The foremost cross member of a toboggan's deck ties seven strips of wood together and anchors the two chains that hold the curled front down. Take the middle of the deck's top face under the bar as datum.

Requirements:

- The deck is 362.8 mm wide. Nothing should stick out past it.
- Screws of 4.2 mm come up through the deck on the bar's centreline at x = 0, ±52, ±104, ±143.3 and ±168.7 mm, and reach 12.85 mm above it.
- A 5 mm hand rope passes between bar and deck at x = ±156 mm, and is pulled up with 250 N.
- Each chain ends at the bar's rear face, at x = ±131 mm and 6 mm above the deck. Its last link is of 2.5 mm wire, 5 mm wide inside, and pulls mainly upward with 390 N.
- One adult, 800 N, may bear on the middle with only the edge strips supported, 312 mm apart.
- Wet, freezing use; 3,000 a year.

The adult's weight sets the section. In hard maple, 28.5 × 16 mm gives about 57 MPa at the middle pilot hole, below the 65 MPa or so at which wet maple breaks on average; samples must prove that margin. The 16 mm also covers the screws: pilots 13.5 mm deep leave 2.5 mm on top. At 358 mm long, the bar stops 2.4 mm inside each deck edge.

It is sawn from planed strip, then routed and varnished, with its top edges eased to 3 mm. Notches 9 × 6.35 mm pass the rope and leave 9.65 mm of wood above.

For the chains I want a steel thread, as wood threads loosen in the wet. An M4 screw enters a 4.5 mm hole in the back, 23 mm deep, and meets a cross dowel in an 8.3 mm pocket from below. The pocket is 12.5 mm deep and leaves 3.5 mm under the visible top. It is routed flat, because a drill's point would eat most of that. The deck below keeps the dowel in.

The model, in FreeCAD:

```python
"""Front bar. A crossbar, cross-drilled for the chains' screws and their dowels."""

import FreeCAD as App
import Part
from FreeCAD import Vector

SIDES = (-1, 1)
SLAT_W = 50.8
SLAT_GAP = 1.2  # room to swell in the wet
SLAT_X = [i * (SLAT_W + SLAT_GAP) for i in range(-3, 4)]
BAR_L, BAR_W, BAR_H, BAR_EDGE = 358, 28.5, 16, 3
NOTCH_W, NOTCH_H = 9, 6.35
ROPE_X = SLAT_X[-1]
CLEAR_D = 4.5
PILOT_D, PILOT_DEPTH = 3, 13.5  # wider than the thread's root, so that no screw wedges a bar's end
BESIDE_NOTCH = SLAT_W / 4  # the edge slats have a screw on each side of the rope
SCREW_X = sorted([*SLAT_X[1:-1], *(side * ROPE_X + way * BESIDE_NOTCH for side in SIDES for way in SIDES)])
ANCHOR_DEPTH = 23
ANCHOR_X = 131
ANCHOR_Z = 6
DOWEL_HOLE = 8.3
DOWEL_DEPTH = 12.5
ANCHORS = [Vector(side * ANCHOR_X, BAR_W / 2, ANCHOR_Z) for side in SIDES]
DOWELS = [Vector(side * ANCHOR_X, 0, 0) for side in SIDES]


def make_crossbar():
    notches = [
        Part.makeBox(NOTCH_W, BAR_W, NOTCH_H, Vector(side * ROPE_X - NOTCH_W / 2, -BAR_W / 2, 0))
        for side in SIDES
    ]
    pilots = [Part.makeCylinder(PILOT_D / 2, PILOT_DEPTH, Vector(x, 0, 0)) for x in SCREW_X]
    bar = Part.makeBox(BAR_L, BAR_W, BAR_H, Vector(-BAR_L / 2, -BAR_W / 2, 0))
    top_edges = [
        edge
        for edge in bar.Edges
        if edge.BoundBox.ZMin > BAR_H - 0.01 and edge.BoundBox.XLength > BAR_L - 0.01
    ]
    return bar.makeFillet(BAR_EDGE, top_edges).cut(notches).cut(pilots)


dowel_holes = [Part.makeCylinder(DOWEL_HOLE / 2, DOWEL_DEPTH, point) for point in DOWELS]
anchor_holes = [
    Part.makeCylinder(CLEAR_D / 2, ANCHOR_DEPTH, point, Vector(0, -1, 0)) for point in ANCHORS
]

result = make_crossbar().cut(dowel_holes).cut(anchor_holes)
Part.show(result)
```
